Between a shoulder joint and the tube of a robot's upper arm, an end piece must carry 1,600 N m of bending when the brake stops the arm. Measure from the end face of the joint's neck. The neck is Ø195 mm outside, with a Ø170 socket 20 mm deep. Sixteen radial M6 screws, the first at 11.25°, and a Ø6 dowel at 90° enter 9 mm inside that face; the dowel's tip stops 79.6 mm from the axis. The 6061 tube is Ø136 with a 5 mm wall and begins 213 mm out. It is bored to Ø127 for 14 mm and has a 3.5 mm outer bevel for a seam, which a strap will hide from 193 to 223 mm. Cables run through the middle. We need 200 a year, for indoor use.

The tube is 6061, so this piece is too, and the two can be welded. Every surface but the radial holes is round about one axis. I turn it from thick tube, which saves boring out a solid bar.

The spigot is Ø169.9 and 20 mm long, with a wall of 12 mm for the M6 threads. The dowel's hole is blind and 6.2 mm wide, so the dowel is tight in the neck only and can be drawn out again.

A flange of Ø195 continues the neck's outline, then drops to Ø136 through a 22 mm radius, which spreads the stress. The shank has an 8 mm wall. It ends in a matching bevel and a Ø126.88 pilot, 12 mm long, that centres the tube and backs the weld. The seam sees 27 MPa at 1,600 N m. It lies over 200 mm from the spigot, so welding heat hardly reaches the fit.

CAD program (CadQuery, mm):

```python
"""Upper arm root."""

import cadquery as cq

LEAD_IN = 0.6  # chamfer on spigots, seats and bores
SPIGOT_PLAY = 0.1
BOND = 0.06
d, spigot, socket, lock, pin, skirt = 196, 170, 20, (6, 20, 16), 16, 12
neck_d = d - 1
BAND_T = 1.5
BAND_W = 18
PIN_D, PIN_PLAY = 6, 0.2  # DIN 7979
UPPER_D = 136
WELD_LAP = 12
WELD_SEAT, WELD_BEVEL = 127, 3.5  # the upper arm's seams are 90 degree vees on a turned backing, welded right through, and lie under its straps
UPPER_ROOT = 213

tube = UPPER_D
length = UPPER_ROOT
lap = WELD_LAP
flare = 22
bore = UPPER_D - 16

pilot = WELD_SEAT - 2 * BOND
spigot_r = (spigot - SPIGOT_PLAY) / 2
skirt_r = spigot / 2 - skirt

# The half section of a round piece, as (radius, z) corners
section = [
    (skirt_r, -socket),
    (spigot_r - LEAD_IN, -socket),
    (spigot_r, -socket + LEAD_IN),
    (spigot_r, 0.2),
    (neck_d / 2, 0.2),
    (neck_d / 2, 7),
    (tube / 2, 10),
    (tube / 2, length - WELD_BEVEL),
    (tube / 2 - WELD_BEVEL, length),
    (pilot / 2, length),
    (pilot / 2, length + lap - 1),
    (pilot / 2 - 1, length + lap),
    (bore / 2, length + lap),
    (bore / 2, -2),
    (skirt_r, -2),
]
end = (
    cq.Workplane("XZ")
    .polyline(section)
    .close()
    .revolve(360, (0, 0, 0), (0, 1, 0))
    .edges(cq.selectors.NearestToPointSelector((0, 0, 7)))
    .fillet(2)
    .edges(cq.selectors.NearestToPointSelector((0, 0, 10)))
    .fillet(flare)
)

# Heads of the radial screws and outer end of the radial dowel
head_r = neck_d / 2 - BAND_T - 0.4
head_z = -BAND_W / 2

# The threads of the spigot
thread, _, count = lock
middle = head_r + 2 - (d - spigot + skirt) / 2
screw = (
    cq.Workplane("YZ", origin=(middle, 0, head_z))
    .circle(thread / 2)
    .extrude(skirt / 2 + 2, both=True)
    .val()
)
for k in range(count):
    angle = (180 + 360 * k) / count
    end = end.cut(cq.Workplane(obj=screw).rotate((0, 0, 0), (0, 0, 1), angle))

# The dowel's hole
hole, depth = PIN_D + PIN_PLAY, pin + PIN_PLAY
dowel = (
    cq.Workplane("YZ")
    .moveTo(head_r, head_z)
    .lineTo(head_r, head_z + hole / 2)
    .lineTo(head_r - depth, head_z + hole / 2)
    .lineTo(head_r - depth - 0.3 * hole, head_z)  # the drill's point
    .close()
    .revolve(360, (0, head_z, 0), (1, head_z, 0))
)

result = end.cut(dowel)
```
